A robot backs on to its charging dock and sometimes hits it. The plastic charging port needs a stiff support that leads this bump into the floor plate.

Datum: the floor plate, under the port's back face; X forward into the robot, Y across, Z up.

- The port bears on the part at X 0, centred at Z 49. It has two M4 screws at Y ±48. Its body is 79 wide and 45 high.
- Its terminals reach forward through the part, within 40 wide and 40 high.
- Bump: 470 N along +X at Z 49.
- M4 nuts in the floor plate are at X 13, 25.5 and 43.5, Y ±49.
- A castor support stands on top of this part at the front four nuts. It needs a flat seat from X 17.5 to 51.5, Y 42 to 56 on each side, 2.5 above the floor plate.
- Between Y -41 and 41 the floor must stay free for the castor.
- 4,000 a year.

The bump acts 49 mm above the floor: 470 N x 49 mm = 23 N m. An upright plate on two 15 mm wide feet would see over 700 MPa there and fold, so I brace it with a gusset at each side. All of it is one blank of 2.5 mm S355, cut by laser, bent six times and zinc plated, without welding.

- The web has a 46 x 43 mm window for the terminals. That leaves 29 mm of its 72 mm height. As a flat strip between the gussets it would see about 470 x 123/8 = 7.2 N m, or 240 MPa. Lips of 10 mm, bent back along the top and bottom edges, stiffen it. I estimate a peak of 150 MPa, still to be tested.
- The gussets run 51.5 mm forward and slope down to a 12 mm toe.
- Their feet turn inward to Y ±41. They form the castor's seat at 2.5 mm and take three screws each, through 4.8 mm holes.

The model, in OpenSCAD:

```openscad
// Port bracket. Its origin lies on the chassis, under the back of the port.

$fn = 96;
eps = 0.01;

CHASSIS_Z = 17;
CHASSIS_T = 4;
BED = CHASSIS_Z + CHASSIS_T;
CLINCH_HOLE = 5.4;  // M4
PORT_T = 2.5;
PORT_BEND_R = 4;
CASTOR_X = -167;
BRIDGE_SCREWS = [18, 98];
PORT_X = -237.5;
PORT_Z = 70;
PORT_DEPTH = 36;
PORT_SCREW_Y = 48;
CONTACT_W = 40;
PORT_BACK = PORT_X + PORT_DEPTH;
PORT_FOOT_X = -188.5;
PORT_NOTCH_R = 2.2;
PORT_LIP = 10;
PORT_WEB = [98, 72];  // the length of its lips, and its height over them
PORT_WINDOW = [CONTACT_W + 6, 43];
CHEEK_Y = 63;  // to the outside of a gusset
CHEEK_L = 51.5;  // its length
CHEEK_TOE = 12;  // the height of its toe
CHEEK_FOOT = 41;  // to the edge of its foot
CHEEK_HOLE = 4.8;
PORT_CORNER = PORT_T + PORT_BEND_R;
PORT_RELIEF = PORT_T / 2;
CHEEK_HALF = PORT_WEB[1] / 2 - PORT_CORNER - 2 * PORT_RELIEF;  // half the length of a gusset's bend

function unit(v) = v / norm(v);

// The arc that rounds corner p between its neighbours a and b.
function arc(a, p, b, r) =
    r == 0 ? [p] :
    let (
        u = unit(a - p),
        v = unit(b - p),
        half = acos(u * v) / 2,
        sweep = 180 - 2 * half,
        centre = p + unit(u + v) * r / sin(half),
        start = p + u * r / tan(half) - centre,
        n = ceil($fn * sweep / 360)
    )
    [for (i = [0:n]) centre + start * cos(i * sweep / n) - u * r * sin(i * sweep / n)];

// A polygon with a radius for each corner; 0 leaves it sharp.
module rounded_polygon(points, radii) {
    n = len(points);
    polygon([for (i = [0:n - 1])
        each arc(points[(i + n - 1) % n], points[i], points[(i + 1) % n], radii[i])]);
}

// The section of a strip with square bends, from the corners of its middle line.
module strip(points, thickness = PORT_T, radius = PORT_BEND_R) {
    last = len(points) - 1;
    way = [for (i = [1:last]) unit(points[i] - points[i - 1])];
    normal = [for (w = way) [-w[1], w[0]]];
    shift = [for (i = [0:last])
        (i > 0 ? normal[i - 1] : [0, 0]) + (i < last ? normal[i] : [0, 0])];
    turn = [for (i = [0:last]) i == 0 || i == last ? 0 : cross(way[i - 1], way[i])];
    // out along the left side, back along the right
    outline = concat([for (i = [0:last]) [i, 1]], [for (i = [last:-1:0]) [i, -1]]);
    rounded_polygon(
        [for (k = outline) points[k[0]] + k[1] * thickness / 2 * shift[k[0]]],
        [for (k = outline) turn[k[0]] == 0 ? 0 : radius + thickness / 2 * (1 - k[1] * turn[k[0]])]
    );
}

// A flap along x, centred on y, with its two corners at x = 0 rounded.
module flap(length, width, r) {
    hull() {
        for (s = [-1, 1])
            translate([r, s * (width / 2 - r)]) circle(r);
        translate([length - 1, -width / 2]) square([1, width]);
    }
}

function grid(centre, pitch) =
    [for (i = [-1, 1], k = [-1, 1]) [centre[0] + i * pitch[0] / 2, centre[1] + k * pitch[1] / 2]];

BRIDGE_HOLES = grid([CASTOR_X, 0], BRIDGE_SCREWS);
PORT_HOLES = [for (s = [-1, 1]) [PORT_FOOT_X, s * BRIDGE_SCREWS[1] / 2]];

t = PORT_T / 2;
heel = PORT_CORNER + PORT_RELIEF;
middle = PORT_Z - BED;
y = CHEEK_Y - t;

// A gusset's flat between its two bends, as seen from the side.
module port_cheek() {
    root = PORT_CORNER;
    low = middle - CHEEK_HALF;
    high = middle + CHEEK_HALF;
    rounded_polygon(
        [[heel, root], [CHEEK_L, root], [CHEEK_L, CHEEK_TOE], [root + 6, high],
         [root, high], [root, low], [heel, low]],
        [0, 0, 5, 5, 0, 0, 1]
    );
}

// The web with its two lips.
module web() {
    low = middle - PORT_WEB[1] / 2 + t;
    high = middle + PORT_WEB[1] / 2 - t;
    intersection() {
        rotate([90, 0, 0])
            linear_extrude(PORT_WEB[0] + 2 * eps, center = true)
                strip([[-PORT_LIP - eps, low], [t, low], [t, high], [-PORT_LIP - eps, high]]);
        translate([-PORT_LIP, 0, 0])
            linear_extrude(high + PORT_T)
                flap(PORT_LIP + PORT_T + 1, PORT_WEB[0], 3);
    }
}

// The fillets in the notches between the web and the gussets' bends.
module notch_fillets() {
    translate([0, 0, middle])
        rotate([90, 0, 90])
            linear_extrude(PORT_T)
                for (i = [0, 1], k = [0, 1])
                    mirror([i, 0]) mirror([0, k])
                        translate([PORT_WEB[0] / 2, CHEEK_HALF])
                            difference() {
                                translate([-eps, -eps]) square(PORT_NOTCH_R + eps);
                                translate([PORT_NOTCH_R, PORT_NOTCH_R]) circle(PORT_NOTCH_R);
                            }
}

// A gusset's foot and the bend over it.
module foot() {
    intersection() {
        translate([heel - eps, 0, 0])
            rotate([90, 0, 90])
                linear_extrude(CHEEK_L - heel + 2 * eps)
                    strip([[CHEEK_FOOT - eps, t], [y, t], [y, heel]]);
        translate([(heel + CHEEK_L) / 2, CHEEK_FOOT, -1])
            rotate(90)
                linear_extrude(heel + 2)
                    flap(CHEEK_Y - CHEEK_FOOT + 1, CHEEK_L - heel, 3);
    }
}

difference() {
    union() {
        web();
        translate([0, 0, middle])
            linear_extrude(2 * CHEEK_HALF, center = true)
                strip([[heel, -y], [t, -y], [t, y], [heel, y]]);
        notch_fillets();
        for (s = [0, 1])
            mirror([0, s, 0]) {
                translate([0, y, 0])
                    rotate([90, 0, 0])
                        linear_extrude(PORT_T, center = true) port_cheek();
                foot();
            }
    }

    // the terminals pass through the window
    translate([-eps, 0, middle])
        rotate([90, 0, 90])
            linear_extrude(PORT_T + 2 * eps) {
                offset(r = 2) square([PORT_WINDOW[0] - 4, PORT_WINDOW[1] - 4], center = true);
                for (s = [-1, 1])
                    translate([s * PORT_SCREW_Y, 0]) circle(d = CLINCH_HOLE);
            }

    for (p = concat(PORT_HOLES, BRIDGE_HOLES))
        translate([p[0] - PORT_BACK, p[1], -eps])
            cylinder(d = CHEEK_HOLE, h = PORT_T + 2 * eps);
}
```
